In a robot's wrist the drive turns a right angle just before the last reducer. This part takes it from a bevel gear into the reducer. Distances are from the point where the two axes cross.

- Mate: a straight bevel gear of 18 teeth, module 2.5, 20° pressure angle, 8 mm face, at 90°. The ratio is 1 to 1, with 0.1 mm backlash for the pair.
- Reducer: its input gear has a 14 mm bore with a 5 mm keyway, from 30 to 56 mm. Its own bearings carry this part. A washer and M5 screw at the far end must draw the two together.
- Torque 14 N m at peak, both ways, up to 4,550 rpm.
- It goes in with the reducer, through an opening 56 mm wide.
- Greased; 400 a year.

Gear and shank are one piece: a separate bevel wheel on a 14 mm shaft would need another key within a few millimetres. The teeth are 48.5 mm across, so the part passes the 56 mm opening.

At the middle of the face the radius is 19.7 mm and the tooth force 14 / 0.0197 = 710 N, about 120 MPa in bending. Under the keyway 11 mm of shank remains, at about 55 MPa in shear. Hardened and tempered 42CrMo4 covers both.

A 22 mm collar meets the reducer's gear at 30 mm and fixes the distance to the axes' crossing. The shank is 24 mm long in a 26 mm hub, so the washer pulls on the hub.

The blank is turned, and keyway and teeth are milled. The seat is ground, and only the teeth are nitrided, so the shank stays tough. The teeth are then lapped with their mate, and the two stay a pair.

CAD program (CadQuery, mm):

```python
"""Twist input."""

import math
import cadquery as cq

BACKLASH = 0.1  # the backlash is a pair's
MITRE_MODULE, MITRE_ANGLE, MITRE_ADDENDUM, MITRE_DEDENDUM = 2.5, 20, 2.5, 3

# Straight full-depth teeth on a 45 degree cone whose apex is the origin; the wheel lies below it.
COUNT, FACE = 18, 8
DISH = 20  # apex to the hollow front
BACK = 27  # apex to the back face
CONE = MITRE_MODULE * COUNT / math.sqrt(2)

SHOULDER = 30
INPUT_HUB_L = 26
END = -SHOULDER - INPUT_HUB_L + 2
SHANK_R, COLLAR_R, COLLAR_FILLET = 6.99, 11, 1
EDGE = 0.5

# DIN 6885 A, on the +X side of the shaft
KEY_SHAFT_D, KEY_Z, KEY_WIDTH, KEY_LENGTH = 14, -SHOULDER - 16, 5, 12
KEY_HEIGHT, KEY_DEPTH = 5, 3

TAP_D, TAP_PITCH, TAP_DEPTH = 5, 0.8, 9


def on_cone(along, high):
    """Radius and z of a point that lies along a mitre's pitch cone and high above it."""
    return (along + high) / math.sqrt(2), (high - along) / math.sqrt(2)


def mitre_flank():
    """Points (across, high) of a flank at the large end: the involute of the back cone."""
    slope = math.radians(MITRE_ANGLE)
    points = []
    for high in (-MITRE_DEDENDUM, *(share * MITRE_ADDENDUM for share in (-0.7, -0.4, 0, 0.5, 1.2))):
        lean = math.acos(min(1, CONE * math.cos(slope) / (CONE + high)))
        turn = (math.pi * MITRE_MODULE + BACKLASH) / 4 / CONE + math.tan(lean) - lean - math.tan(slope) + slope
        points.append(((CONE + high) * math.sin(turn), (CONE + high) * math.cos(turn) - CONE))
    return points


def gap_section(along):
    """The outline of a gap, square to the pitch cone."""
    r, z = on_cone(along, 0)
    right = [(x * along / CONE, y * along / CONE) for x, y in mitre_flank()]
    left = [(-x, y) for x, y in reversed(right)]
    return (
        cq.Workplane(cq.Plane(origin=(r, 0, z), xDir=(0, 1, 0), normal=(1, 0, -1)))
        .spline(right)
        .lineTo(*left[0])
        .spline(left[1:], includeCurrent=True)
        .close()
        .val()
    )


# the turned blank
inner = CONE - FACE
body = (
    cq.Workplane("XZ")
    .moveTo(0, END)
    .lineTo(SHANK_R - EDGE, END)
    .lineTo(SHANK_R, END + EDGE)
    .lineTo(SHANK_R, -SHOULDER)
    .lineTo(COLLAR_R - EDGE, -SHOULDER)
    .lineTo(COLLAR_R, -SHOULDER + EDGE)
    .lineTo(COLLAR_R, -BACK - COLLAR_FILLET)
    .tangentArcPoint((COLLAR_FILLET, COLLAR_FILLET))
    .lineTo(CONE * math.sqrt(2) - BACK, -BACK)
    .lineTo(*on_cone(CONE, MITRE_ADDENDUM))
    .lineTo(*on_cone(inner, MITRE_ADDENDUM * inner / CONE))
    .lineTo(inner * math.sqrt(2) - DISH, -DISH)
    .lineTo(0, -DISH)
    .close()
    .revolve(360, (0, 0, 0), (0, 1, 0))
)

# One gap, on +X; its flanks run to the apex.
gap = cq.Workplane(obj=cq.Solid.makeLoft([gap_section(inner - 1), gap_section(CONE + 1)], True))
for k in range(COUNT):
    body = body.cut(gap.rotate((0, 0, 0), (0, 0, 1), k * 360 / COUNT))

keyway = (
    cq.Workplane("YZ", origin=(KEY_SHAFT_D / 2 - KEY_DEPTH, 0, KEY_Z))
    .slot2D(KEY_LENGTH, KEY_WIDTH, 90)
    .extrude(KEY_HEIGHT)
)
body = body.cut(keyway)

# the tapped hole in the shank's end, with its core drilled deeper
result = (
    body.faces("<Z")
    .workplane(origin=(0, 0, END))
    .cboreHole(TAP_D - TAP_PITCH, TAP_D, TAP_DEPTH, TAP_DEPTH + 2.5 * TAP_PITCH)
)
```
